This propeller drives a 3.6 kg model submarine at 0.7 m/s, ahead and astern. The motor turns it directly, with 11 mN m at 4,100 rpm and 34 mN m at stall.

It works inside a steering ring with a bore of 41.5 mm. The ring swings 30 degrees each way about an upright axis; where that axis crosses the shaft is the datum. A rudder blade, in one piece with the ring, crosses its aft end from 14 mm behind the datum. The shaft comes from ahead, is 3.94 mm thick and ends 3 mm behind the datum. It has a 1.5 mm cross hole 4.3 mm ahead of the datum. A collar on the shaft ends 9.1 mm ahead of it.

The water may carry hair and leaves, and the propeller should come off for cleaning. We make 120 boats a year; there is no money for a mould.

With no mould to pay for, sintered nylon suits the twisted blades. The shaft's bore is drilled true afterwards.

Three blades have 28 mm of pitch. At 4,100 rpm that is 1.9 m/s without slip, which leaves plenty for a blunt boat at 0.7 m/s. The speed itself is to be tested. The blades' middle lies on the ring's swing axis. Their tips reach about 18.9 mm and clear the bore by nearly 2 mm. Their sections are plain ellipses, alike in both directions, as the boat also brakes by going astern.

A threaded hub could unscrew in reverse, so a 1.5 mm pin crosses hub and shaft. At stall it presses with 34/(2 x 3) = 5.7 N on each 2 mm wall, about 2 MPa, which nylon bears easily.

The 8 mm hub starts 2.1 mm behind the collar and tapers at its tail. The tail ends 10 mm behind the datum, 4 mm short of the rudder blade. The propeller must slide 10 mm aft to leave the shaft, so for cleaning the ring comes off first.

CAD program (CadQuery, mm):

```python
"""Propeller."""

from math import atan2, degrees, pi
import cadquery as cq

PROP_D, PROP_PITCH, PROP_BLADES = 38, 28, 3
PROP_HUB = (8, -5, 7)  # diameter, and the ends of its straight part from the blades' middle; the tail tapers 5 mm further aft
SHAFT_D = 4
PROP_SEAT, PROP_PIN_X = 10, 4.3  # how far the shaft enters the hub, and the pin's place from the blades' middle
PROP_PIN = (1.5, 8, 0.3)  # a spring pin after ISO 8752, which drives ahead and astern

hub_d, aft, fore = PROP_HUB

sections = []
for share, chord, thick in ((0.18, 7, 1.8), (0.4, 11, 1.5), (0.62, 14, 1.3), (0.82, 13, 1.1), (0.98, 6, 1)):
    radius = share * PROP_D / 2
    angle = degrees(atan2(PROP_PITCH, 2 * pi * radius))
    sections.append(cq.Workplane("YZ", origin=(radius, 0, 0)).ellipse(chord / 2, thick / 2, angle).val())
blade = cq.Solid.makeLoft(sections)
blades = cq.Workplane("XY").newObject(
    [blade.rotate(cq.Vector(0, 0, 0), cq.Vector(0, 0, 1), 360 * i / PROP_BLADES) for i in range(PROP_BLADES)]
)

hub = (
    cq.Workplane("XZ")
    .polyline([(0, aft - 5), (3 / 2, aft - 5), (6.4 / 2, aft - 2.5), (hub_d / 2, aft), (hub_d / 2, fore), (0, fore)])
    .close()
    .revolve(360, (0, 0, 0), (0, 1, 0))
)
shaft_hole = cq.Workplane("XY", origin=(0, 0, fore)).circle(SHAFT_D / 2).extrude(-(PROP_SEAT + 1.5))
pin_hole = cq.Workplane("XZ", origin=(0, 0, PROP_PIN_X)).circle(PROP_PIN[0] / 2).extrude(hub_d, both=True)

propeller = hub.union(blades).cut(shaft_hole).cut(pin_hole)

result = propeller
```
